Shut in the lower side of a pallet changer's far chain drive, against hands and against stray laser light that leaves the bed there. It must come off for chain work.

x runs from the drive shaft toward the bed, y from the machine's middle, z from the floor, in mm.

- Beam: inner face at y 1,470, with M6 threads at x -400 and 500, z 361.
- Track over the chain: y 1,370 to 1,470, underside z 540, ending at x 734.
- Cross tube: face at x -540.
- Sprocket and chain: down to z 406.
- Shaft's own guard: 80 square, its top at z 540, coming in from the middle.
- Towing arm: comes down from the pallet between y 1,310 and 1,350, then reaches out to 1,457 and down to z 403. It travels from x 318 to the bed.
- Joining plate on the beam: from x 600 on, top at z 380, 12 thick.
- Light barrier round the changer, 1.3 m out: stops the chain's drive.

100 a year.

The beam and the track already close two sides of the chain. A trough of 2 mm DC01 closes the rest, but for a slot where the towing arm comes down: laser-cut, three bends, 1,269 long. It ends 3 from the cross tube and 2 short of the track's end.

Its top flange reaches the track's edge at y 1,370, its wall stands at 1,290 and its floor at z 383. That leaves 18 beside the towing arm and 18 under it, and 21 under the chain. Light that comes out beside the arm runs into the trough.

From x 270 to the bed the top flange is cut away, because the arm comes down there. That leaves a slot 78 wide, through which an arm can reach the sprocket's lower nip, some 300 away. There the guard doesn't keep hands out; the light barrier does, so the drive must never run without it. A notch 84 wide and 82 deep fits round the shaft's guard.

A 40 foot hangs down the beam's face and takes two M6 screws, so the guard comes off inward, then down. The foot is cut off 10 before the joining plate, and the floor passes 3 over that plate.

CAD program (build123d, mm):

```python
"""Far chain guard. Here x = 0 lies 8,600 from the drive shaft, toward the bed; the shaft is at DRIVE_X."""

import math
from build123d import *

CABIN_REAR = -7860
SKIN = 2
TRACK_GAP = (CABIN_REAR - 6, CABIN_REAR + 2)  # the track over the chain ends at the first of these
BED_IN = 1470
PALLET_Z = (715, 545)
ROLLER_D = 80
ROLLER_RISE = 75
TRACK_W = 100
TRACK_H = 40
TRACK_Z = [z + ROLLER_RISE - ROLLER_D / 2 - TRACK_H / 2 for z in PALLET_Z]
LEG = 120
LEG_X = [-14722, -11880, -9200]
DRIVE_X = -8600
PX = (1, 0, 0)
PY = (0, 1, 0)
UP = (0, 0, 1)
CUT = Mode.SUBTRACT
CLEAR = {3: 3.4, 4: 4.5, 5: 5.5, 6: 6.6, 8: 9, 10: 11, 12: 13.5, 14: 15.5, 16: 17.5, 24: 26}  # ISO 273 medium


def about(middle, size):
    return middle - size / 2, middle + size / 2


def mid(span):
    return (span[0] + span[1]) / 2


def across(axis, at):
    return {"X": Plane.YZ.offset(at), "Y": Plane.XZ.offset(-at), "Z": Plane.XY.offset(at)}[axis]


def push(sketch, axis, span, mode):
    extrude(sketch, amount=max(span) - min(span), dir={"X": PX, "Y": PY, "Z": UP}[axis], mode=mode)


def block(xs, ys, zs, mode=Mode.ADD):
    with Locations((mid(xs), mid(ys), mid(zs))):
        Box(*(abs(b - a) for a, b in (xs, ys, zs)), mode=mode)


def rounds(axis, span, diameter, places=((0, 0),), mode=Mode.ADD):
    with BuildSketch(across(axis, min(span)), mode=Mode.PRIVATE) as section:
        with Locations(*places):
            Circle(diameter / 2)
    push(section.sketch, axis, span, mode)


def holes(axis, span, diameter, places=((0, 0),)):
    rounds(axis, span, diameter, places, CUT)


def prism(axis, span, outline, mode=Mode.ADD):
    """An outline of corners (u, v) or (u, v, radius), extruded."""
    with BuildSketch(across(axis, min(span)), mode=Mode.PRIVATE) as section:
        Polygon(*[corner[:2] for corner in outline], align=None)
        for u, v, radius in (corner for corner in outline if len(corner) == 3):
            fillet(section.vertices().sort_by_distance((u, v, 0))[0], radius)
    push(section.sketch, axis, span, mode)


def folded(axis, span, path, thickness=SKIN, radius=None):
    """Sheet bent along a path, which is the face on the outside of the first bend. A third number at a corner is its own inner radius."""
    points = [Vector(*corner[:2]) for corner in path]
    ways = [(b - a).normalized() for a, b in zip(points, points[1:])]
    turns = [math.copysign(1, a.cross(b).Z) for a, b in zip(ways, ways[1:])]
    normals = [Vector(-way.Y, way.X) * turns[0] for way in ways]
    face, back = [], []
    for k, point in enumerate(points):
        before, after = normals[max(k - 1, 0)], normals[min(k, len(ways) - 1)]
        other = point + (before + after) * (thickness / (1 + before.dot(after)))
        radii = [(), ()]
        if 0 < k < len(ways):
            inner = path[k][2] if len(path[k]) == 3 else radius or thickness
            radii = [(inner + thickness,), (inner,)][::int(turns[k - 1] * turns[0])]
        face.append((point.X, point.Y, *radii[0]))
        back.append((other.X, other.Y, *radii[1]))
    prism(axis, span, face + back[::-1])


TIE_X = -7860
TIE_PLATE = (280, 70)
TROUGH_Y = 1290
TROUGH_LOW = 383
TROUGH_SCREWS = [(DRIVE_X + x, TROUGH_LOW - 22) for x in (-400, 500)]
SHAFT_GUARD, TRACK_LOW, TOW_END = 80, TRACK_Z[1] - TRACK_H / 2, DRIVE_X + 270  # the tow arms stop short of TOW_END
TROUGH_X = (LEG_X[-1] + LEG / 2 + 3, TRACK_GAP[0] - 2)

foot, floor = TROUGH_LOW - 40, TROUGH_LOW + SKIN
with BuildPart() as guard:
    folded("X", TROUGH_X, [(BED_IN - TRACK_W, TRACK_LOW), (TROUGH_Y, TRACK_LOW), (TROUGH_Y, TROUGH_LOW), (BED_IN - SKIN, TROUGH_LOW), (BED_IN - SKIN, foot)])
    block((TOW_END, TROUGH_X[1]), (TROUGH_Y, BED_IN), (TRACK_LOW - 6, TRACK_LOW), CUT)  # the tow arm's way
    block(about(DRIVE_X, SHAFT_GUARD + 4), (TROUGH_Y, BED_IN), (TRACK_LOW - SHAFT_GUARD - 2, TRACK_LOW), CUT)
    block((TIE_X - TIE_PLATE[0] / 2 - 10, TROUGH_X[1]), (BED_IN - 6, BED_IN), (foot, floor), CUT)  # over the tie plate
    holes("Y", (BED_IN - SKIN, BED_IN), CLEAR[6], TROUGH_SCREWS)

result = guard.part
```
